This flange carries a 30 kg servo motor on the customer's machine and holds its front bearing. Lengths run back from the mounting face.

- Machine side: 180 mm square, pilot 114.3 h7 standing 3.2 mm forward, four 13.5 mm holes on a 200 mm circle. Nothing may stand in front of the pilot.
- Bearing: 85 mm outside, 19 mm wide, from 12 to 31 mm. In front of it the shaft is up to 45 mm thick and carries a circlip, 52 mm outside, from 10.25 to 12 mm. A steel ring behind the bearing, 108 mm outside and 76 mm inside, is drawn up by four M5 screws from the front, on a 48.5 mm radius.
- Shaft seal: 40 x 55 x 7 mm, in front of the bearing.
- Motor housing: four finned sides, 113 mm wide and 90 mm from the axis, with a round barrel of 87.5 mm radius showing at the corners; face at 20 mm, bore 161 H7 and 7.5 mm deep, M8 threads at (±78, ±47) and (±47, ±78) mm, 4.3 mm dowel hole 85 mm above the axis.
- Loads: 2,010 N radial at the bearing, 490 N axial, 70 N m.
- The bearing seat warms by up to 60 K. Body joint IP65.
- 3,000 a year.

A 6061-T6 forging gives dense metal for the sealing faces and forms the deep hollow without milling it from a block. Turning then cuts pilot, spigot and bores on one axis.

- **Bearing seat:** 85 JS7. Aluminium outgrows the steel race by about 0.06 mm over 60 K, so the fit alone can't hold it. The boss ends 0.3 mm short of the bearing's rear face, so the steel ring clamps the race and not the boss.
- **Housing joint:** a 160.96 mm spigot, 7 mm long, with a groove for a 158 x 2 O-ring. The 1.5 mm gland squeezes the cord by 25 %.
- **Screws:** the M8 heads sink into 9 mm counterbores. The M5 heads sit on sealing washers, below the pilot's face.
- **Weight:** a hollow with 5° draft between boss and spigot leaves an 8 mm web. The corner ears are 17 mm thick.

The part in FreeCAD (millimetres):

```python
"""Front flange.

z = 0 is the mounting face. z points forward, to the drive end, so lengths back from that face are negative; y is up.
"""

import FreeCAD as App
import Part
from FreeCAD import Vector
from math import asin, atan2, cos, degrees, hypot, radians, sin, sqrt, tan

ORIGIN, UP, DOWN = Vector(0, 0, 0), Vector(0, 0, 1), Vector(0, 0, -1)

FRAME = 180
ARM = 113                  # width of each finned side
BARREL_R, RECESS_R = 87.5, 3.5   # the barrel shows in the four corner recesses
FIN_R = 0.6
TIE_AT = (78, 47)
TIES = [(sx * a, sy * b) for a, b in (TIE_AT, TIE_AT[::-1]) for sx in (1, -1) for sy in (1, -1)]
DOWEL_D = 4
DOWEL_AT = (0, 85)
DOWEL_SEAT = 6
SEAT_D = 161
SPIGOT_D, SPIGOT_L = SEAT_D - 0.04, 7
GLAND_D = 158
GLAND_W = 2.65
GLAND_AT = 1.6
LEAD = 0.5                 # lead-in chamfers
EDGE = 0.3                 # break of the cut edges that a hand meets
DRAFT, RIB_T, POCKET_R, POCKET_CORNER = 5, 4, 73.5, 4.5   # forged pockets
CLEAR = {2: 2.2, 2.5: 2.9, 3: 3.4, 4: 4.5, 5: 5.5, 6: 6.6, 8: 9}
FLANGE_T = 20
FRONT_BEARING = (45, 85, 19)
FRONT_SEAL = (40, 55, 7)
Z_FRONT_BEARING = -12
Z_FRONT_SEAL = 2
Z_RETAINER = Z_FRONT_BEARING - FRONT_BEARING[2]
EAR_T, CORNER_D, CORNER_BLEND = 17, 232, 10
EAR_BREAK_FROM = ARM / 2 + 2   # the break of an ear's back edge stops short of the step beside it
PILOT_D, PILOT_H, MOUNT_PCD, MOUNT_D = 114.3, 3.2, 200, 13.5   # the standard face of the 180 frame, pilot h7
TIE_CBORE = 14
TIE_CBORE_DEPTH = 9
RETAINER_BORE = 76
RETAINER_R = 48.5
RETAINER_NIP = 0.3
RETAINER_CBORE, RETAINER_SCREW_Z, BONDED_SEAL = 9.5, -2, (5.7, 9, 1)


def polar(r, angle):
    return r * cos(radians(angle)), r * sin(radians(angle))


def circle_of(r, count, start=0):
    return [polar(r, start + k * 360 / count) for k in range(count)]


def line(x1, y1, x2, y2):
    return Part.makeLine(Vector(x1, y1, 0), Vector(x2, y2, 0))


def arc(x, y, r, start, end):
    """An arc about (x, y), counterclockwise between two angles."""
    return Part.makeCircle(r, Vector(x, y, 0), UP, start, end)


def four_quarters(edges):
    """The face inside an outline that repeats every 90 degrees."""
    return Part.Face(Part.Wire([edge.rotated(ORIGIN, UP, 90 * k) for k in range(4) for edge in edges]))


def half_section(points):
    """A turned profile of (radius, z) corners, to revolve about z."""
    corners = [Vector(r, 0, z) for r, z in points]
    return Part.Face(Part.makePolygon(corners + corners[:1]))


def blind_hole(d, depth):
    """A drilled hole with its 140 degree point, from z = 0 downward."""
    profile = half_section([(0, 0), (d / 2, 0), (d / 2, -depth), (0, -depth - d / 2 * tan(radians(20)))])
    return profile.revolve(ORIGIN, UP, 360)


def dowel_seat():
    return blind_hole(DOWEL_D - 0.2, DOWEL_SEAT + 0.6).fuse(Part.makeCylinder(DOWEL_D / 2, DOWEL_SEAT, ORIGIN, DOWN))


def counterbored_hole(x, y, z, r, cbore_r, cbore_depth):
    """A through hole with its counterbore, from z downward."""
    top = Vector(x, y, z)
    return Part.makeCylinder(cbore_r, cbore_depth, top, DOWN).fuse(Part.makeCylinder(r, 2 * FLANGE_T, top, DOWN))


def back_face(z, x=0, y=0):
    """A place on a face that looks away from the drive end."""
    return App.Placement(Vector(x, y, z), App.Rotation(Vector(1, 0, 0), 180))


def plate_rim():
    """The outline as it is milled, with its corners rounded like the housings' edge fins."""
    side, arm = FRAME / 2, ARM / 2
    # centre of the fillet between an arm and the barrel
    v = arm + RECESS_R
    u = sqrt((BARREL_R + RECESS_R) ** 2 - v ** 2)
    a = degrees(atan2(v, u))
    return four_quarters([
        line(side, FIN_R - arm, side, arm - FIN_R),
        arc(side - FIN_R, arm - FIN_R, FIN_R, 0, 90),
        line(side - FIN_R, arm, u, arm),
        arc(u, v, RECESS_R, 180 + a, 270),
        arc(0, 0, BARREL_R, a, 90 - a),
        arc(v, u, RECESS_R, 180, 270 - a),
        line(arm, u, arm, side - FIN_R),
        arc(arm - FIN_R, side - FIN_R, FIN_R, 0, 90),
    ])


def flange_outline():
    side, r = FRAME / 2, CORNER_D / 2
    # centre of the blend between a side and the corner arc
    u = side - CORNER_BLEND
    v = sqrt((r - CORNER_BLEND) ** 2 - u ** 2)
    a = degrees(atan2(v, u))
    return four_quarters([
        line(side, -v, side, v),
        arc(u, v, CORNER_BLEND, 0, a),
        arc(0, 0, r, a, 90 - a),
        arc(v, u, CORNER_BLEND, 90 - a, 90),
    ])


def edges_at(shape, z):
    """The edges that lie in the plane at z, an end of the shape."""
    return [edge for edge in shape.Edges if abs(edge.CenterOfMass.z - z) < 0.01]


def mouths(shape, z, places):
    """The edges of the holes at these places, in the face at z."""
    return [edge for edge in shape.Edges if isinstance(edge.Curve, Part.Circle)
            and any((edge.Curve.Center - Vector(x, y, z)).Length < 0.01 for x, y in places)]


def spigot(face, way):
    """Corners of a spigot with its O-ring groove, from the shoulder at z = face out to its tip."""
    r, g = SPIGOT_D / 2, GLAND_D / 2
    steps = [(r, 0), (r, GLAND_AT), (g, GLAND_AT), (g, GLAND_AT + GLAND_W), (r, GLAND_AT + GLAND_W), (r, SPIGOT_L - LEAD), (r - LEAD, SPIGOT_L)]
    return [(x, face + way * z) for x, z in steps]


def ribbed_pockets(inner, outer, floor, depth):
    """Drafted sectors between four radial ribs; they open upward from z = floor over depth."""
    spread = depth * tan(radians(DRAFT))
    rib = RIB_T / 2 + spread
    # centres of the corner rounds
    v = rib + POCKET_CORNER
    u_in = sqrt((inner + POCKET_CORNER) ** 2 - v ** 2)
    u_out = sqrt((outer - POCKET_CORNER) ** 2 - v ** 2)
    a_in = degrees(asin(v / (inner + POCKET_CORNER)))
    a_out = degrees(asin(v / (outer - POCKET_CORNER)))

    def sector(z, grow):
        h, r, r_in = rib - grow, POCKET_CORNER + grow, inner - grow
        inner_arc = Part.Arc(*[Vector(*polar(r_in, a), 0) for a in (90 - a_in, 45, a_in)]).toShape()
        return Part.Wire([
            line(u_in, h, u_out, h),
            arc(u_out, v, r, -90, a_out),
            arc(0, 0, outer + grow, a_out, 90 - a_out),
            arc(v, u_out, r, 90 - a_out, 180),
            line(h, u_out, h, u_in),
            arc(v, u_in, r, 180, 270 - a_in),
            inner_arc,
            arc(u_in, v, r, 180 + a_in, 270),
        ]).translated(Vector(0, 0, z))

    pocket = Part.makeLoft([sector(floor, 0), sector(floor + depth, spread)], True, True)
    pocket = pocket.makeFillet(POCKET_CORNER / 2, edges_at(pocket, floor))
    return [pocket.rotated(ORIGIN, UP, 90 * k) for k in range(4)]


FLANGE_BOSS_END = Z_RETAINER + RETAINER_NIP
FLANGE_PILOT = [(PILOT_D / 2 - LEAD, PILOT_H), (PILOT_D / 2, PILOT_H - LEAD), (PILOT_D / 2, 0)]
FLANGE_SEAL_BORE = [(FRONT_SEAL[1] / 2 + 2 * LEAD, PILOT_H), (FRONT_SEAL[1] / 2, PILOT_H - 2 * LEAD), (FRONT_SEAL[1] / 2, Z_FRONT_SEAL - FRONT_SEAL[2]),
                    (24, Z_FRONT_SEAL - FRONT_SEAL[2])]
FLANGE_BEARING_BORE = [(FRONT_BEARING[1] / 2 + 2 * LEAD, FLANGE_BOSS_END), (FRONT_BEARING[1] / 2, FLANGE_BOSS_END + 2 * LEAD), (FRONT_BEARING[1] / 2, Z_FRONT_BEARING),
                       (RETAINER_BORE / 2, Z_FRONT_BEARING), (RETAINER_BORE / 2, -8), (24, -8)]
FLANGE_BOSS_R, FLANGE_FLOOR = 57, -8
RETAINER_SCREWS = circle_of(RETAINER_R, 4)
MOUNT_HOLES = circle_of(MOUNT_PCD / 2, 4, 45)


def flange_pockets():
    """Ribbed recess in the pilot, and the hollow round the bearing boss."""
    mouth = FLANGE_BOSS_END - 3
    lean = (FLANGE_FLOOR - mouth) * tan(radians(DRAFT))
    hollow = half_section([(FLANGE_BOSS_R - lean, mouth), (POCKET_R + lean, mouth), (POCKET_R, FLANGE_FLOOR), (FLANGE_BOSS_R, FLANGE_FLOOR)]).revolve(ORIGIN, UP, 360)
    hollow = hollow.makeFillet(5, edges_at(hollow, FLANGE_FLOOR))
    return ribbed_pockets(32, 42.5, -2, 8) + [hollow]


def recess_rims(shape):
    """Where the recesses meet the pilot's face."""
    return [edge for edge in edges_at(shape, PILOT_H) if 25 < hypot(edge.CenterOfMass.x, edge.CenterOfMass.y) < 45]


ears = flange_outline().extrude(Vector(0, 0, -EAR_T))
ears = ears.makeChamfer(LEAD, edges_at(ears, 0))
ears = ears.makeChamfer(EDGE, edges_at(ears, -EAR_T))
unbroken = [
    Part.makeBox(FRAME, 2 * EAR_BREAK_FROM, EDGE, Vector(-FRAME / 2, -EAR_BREAK_FROM, -EAR_T)),
    Part.makeBox(2 * EAR_BREAK_FROM, FRAME, EDGE, Vector(-EAR_BREAK_FROM, -FRAME / 2, -EAR_T)),
]
plate = plate_rim().translated(Vector(0, 0, -FLANGE_T)).extrude(Vector(0, 0, FLANGE_T - EAR_T))
plate = plate.makeChamfer(EDGE, edges_at(plate, -FLANGE_T))
pilot = half_section([(0, PILOT_H), *FLANGE_PILOT, (0, 0)]).revolve(ORIGIN, UP, 360)
back = half_section([(0, -FLANGE_T), *spigot(-FLANGE_T, -1), (POCKET_R, -FLANGE_T - SPIGOT_L), (FLANGE_BOSS_R, FLANGE_BOSS_END), (0, FLANGE_BOSS_END)]).revolve(ORIGIN, UP, 360)
flange = ears.multiFuse(unbroken + [plate, pilot, back]).removeSplitter()

cuts = flange_pockets()
cuts.append(half_section([(0, PILOT_H), *FLANGE_SEAL_BORE, *FLANGE_BEARING_BORE[::-1], (0, FLANGE_BOSS_END)]).revolve(ORIGIN, UP, 360))
for x, y in MOUNT_HOLES:
    cuts.append(Part.makeCylinder(MOUNT_D / 2, 2 * FLANGE_T, Vector(x, y, -FLANGE_T)))
for x, y in TIES:
    cuts.append(counterbored_hole(x, y, 0, CLEAR[8] / 2, TIE_CBORE / 2, TIE_CBORE_DEPTH))
for x, y in RETAINER_SCREWS:
    cuts.append(counterbored_hole(x, y, PILOT_H, CLEAR[5] / 2, RETAINER_CBORE / 2, PILOT_H - RETAINER_SCREW_Z + BONDED_SEAL[2]))
cuts.append(dowel_seat().transformed(back_face(-FLANGE_T, *DOWEL_AT).toMatrix()))
flange = flange.cut(cuts).removeSplitter()

flange = flange.makeChamfer(EDGE, mouths(flange, 0, MOUNT_HOLES + TIES) + mouths(flange, -EAR_T, MOUNT_HOLES) + mouths(flange, PILOT_H, RETAINER_SCREWS))
flange = flange.makeChamfer(EDGE, recess_rims(flange))

result = flange
Part.show(result)
```
